- Foot of a small free-standing stand that holds a catheter sheath over a bench.
- Datum: the table, below the foot's centre.
- Carries an upright post, 13 × 13, at x −5, y 9. The post has two M3 threads, 9 deep, on a diagonal 2.8 from its middle in x and y.
- The post's fork holds the sheath about 102 over the table. The load is the sheath's own weight, some 30 g with its fittings; the sheath is also held at its far end.
- Must stand flat, with nothing proud underneath. Gets splashed with salt water.
- 10 a year, so no tooling.

A light load high on a post asks for a broad, flat base more than for strength. The foot is a plate of 72 × 52 × 8 mm, with corners rounded to 6 mm. The post's middle stands 17 mm inside the nearest edge, so the sheath's weight falls well within the base.

Acetal takes up hardly any water and can't rust. It mills cleanly from sheet, which suits ten pieces. At 8 mm the plate weighs about 42 g and helps to hold the stand down.

Two screws on a diagonal keep the post from turning. Their heads sink into 6 mm counterbores, 3.5 mm deep, so the underside stays flat. An M3 × 12 screw then has 4.5 mm of plate under its head and 7.5 mm of thread in the post. Four more 3.4 mm holes go through the plate on the side away from the post.

CAD program (OpenSCAD, mm):

```openscad
// Stand foot.

$fn = 96;
eps = 0.01;

STAND_FOOT = [72, 52, 8];
STAND_R = 6;
STAND_HOLES = [for (x = [12, 25], y = [-18, 18]) [x, y]];
POST_AT = [-5, 9];
POST_SCREW_X = 2.8;
CLEAR_M3 = 3.4;

POST_SCREWS = [for (s = [-1, 1]) POST_AT + s * [POST_SCREW_X, POST_SCREW_X]];

module rounded_rectangle(size, r) {
    offset(r = r)
        square([size[0] - 2 * r, size[1] - 2 * r], center = true);
}

// A hole up from the underside.
module bore(d, depth) {
    translate([0, 0, -eps])
        cylinder(d = d, h = depth + eps);
}

difference() {
    linear_extrude(height = STAND_FOOT[2])
        difference() {
            rounded_rectangle(STAND_FOOT, STAND_R);
            for (p = STAND_HOLES)
                translate(p) circle(d = CLEAR_M3);
        }

    for (p = POST_SCREWS)
        translate([p[0], p[1], 0]) {
            bore(CLEAR_M3, STAND_FOOT[2] + eps);
            bore(6, 3.5);
        }
}
```
